Pressed into the flared end of a 19 × 15.8 mm PFA service tube, this sleeve seals the tube to a moulded PFA port against water at 0.5 MPa and 60 °C, without rubber, and must allow the joint to be remade. Heights are from the top of the port's inner lip, which is 20 mm outside with a 45° inner cone 19 mm wide at the top; round it lies a groove out to 22.4 mm and 4.5 mm deep, then a 22.7 mm bore from 1 mm up, and a 15° flare that opens to 24.2 mm at the mouth, 20 mm up. When tight, the nut's 30° seat runs from 22.6 mm across at 23.6 mm up to 19.6 mm across at 26.2 mm, and 2,000 sleeves are needed a year.

With no rubber allowed, the sleeve itself has to be the spring. PFA suits both the water and the tube. It is moulded, with a split cavity forming the nose and the core forming the tail, so no flash crosses the tail or the inner cone.

The tail is 1.3 mm thick in a 1.2 mm groove and presses on both walls. It stops 0.5 mm short of the groove's floor, so the inner 45° cone can seat on the lip as a second seal.

The tube slides over a 22 mm bulge, where its 1.6 mm wall thins to about 1.2 mm. The 15° back cone and 30° tip cone run 1.05 mm inside the flare and the nut's seat, so the wall is pinched on both sides of the bulge. The bore is 15.8 mm at its narrowest and doesn't throttle the tube.

A flat 0.6 mm deep sinks the gate's scar clear of the port's bore.

The model, in FreeCAD:

```python
"""Seal sleeve, tail down.

The solid's origin is on its axis at the tube stop, 6 mm above the top of the port's inner lip.
In the sizes that end in _Z, the top of that lip is at 156.
"""

import FreeCAD as App
import Part
from FreeCAD import Vector
from math import radians, sin, tan

DRAFT_ANGLE = 0.6
DRAFT = tan(radians(DRAFT_ANGLE))
WALL = 3.9
LIP_Z = 156
MOUTH_Z = 176
LIP_D, GROOVE_D, PORT_BORE, LAND = 20, 22.4, 22.7, 0.5
SERVICE_ID = 15.8
WAIST_D, BULGE_D, BACK_ANGLE, TIP_ANGLE = 19.6, 22, radians(15), radians(30)
TAIL_Z, TUBE_STOP_Z, BULGE_Z = 152, 162, 178
CONE_H = 1
GATE_FLAT_R, GATE_FLAT_L = 10.7, 2  # a flat under the tube stop sinks the gate's scar clear of the port's bore
GRIP = 0.1  # interference of the sleeve's tail with each wall of the body's groove, on the diameter
SEAM = 0.3


def back_cone_z(r, gap=0):
    """Where the seal sleeve's back cone, or a cone that gap outside it, has the radius r."""
    return MOUTH_Z - (BULGE_D / 2 - r) / tan(BACK_ANGLE) - gap / sin(BACK_ANGLE)


def tip_cone_z(r, gap=0):
    """The same for the cone of its tip."""
    return BULGE_Z + (BULGE_D / 2 - r) / tan(TIP_ANGLE) + gap / sin(TIP_ANGLE)


bore, lip, tail, rim = SERVICE_ID / 2, LIP_D / 2, (LIP_D - GRIP) / 2, (GROOVE_D + GRIP) / 2
cone_z, tip_z = LIP_Z - CONE_H, tip_cone_z(bore + LAND)
section = [(bore, tip_z), (bore + (tip_z - cone_z) * DRAFT, cone_z), (lip - LAND - CONE_H, cone_z),
           (lip - LAND, LIP_Z), (tail, LIP_Z),
           (tail, TAIL_Z + SEAM), (tail + SEAM, TAIL_Z), (rim - SEAM, TAIL_Z), (rim, TAIL_Z + SEAM),
           (rim, LIP_Z), (rim + (TUBE_STOP_Z - LIP_Z) * DRAFT, TUBE_STOP_Z), (WAIST_D / 2, TUBE_STOP_Z),
           (WAIST_D / 2, back_cone_z(WAIST_D / 2)), (BULGE_D / 2, MOUTH_Z), (BULGE_D / 2, BULGE_Z),
           (bore + LAND, tip_z)]
points = [Vector(r, 0, z - TUBE_STOP_Z) for r, z in section]
profile = Part.Face(Part.makePolygon(points + points[:1]))
sleeve = profile.revolve(Vector(0, 0, 0), Vector(0, 0, 1), 360)
gate_flat = Part.makeBox(PORT_BORE, WALL, GATE_FLAT_L, Vector(-PORT_BORE / 2, GATE_FLAT_R, -GATE_FLAT_L))

result = sleeve.cut(gate_flat)
Part.show(result)
```
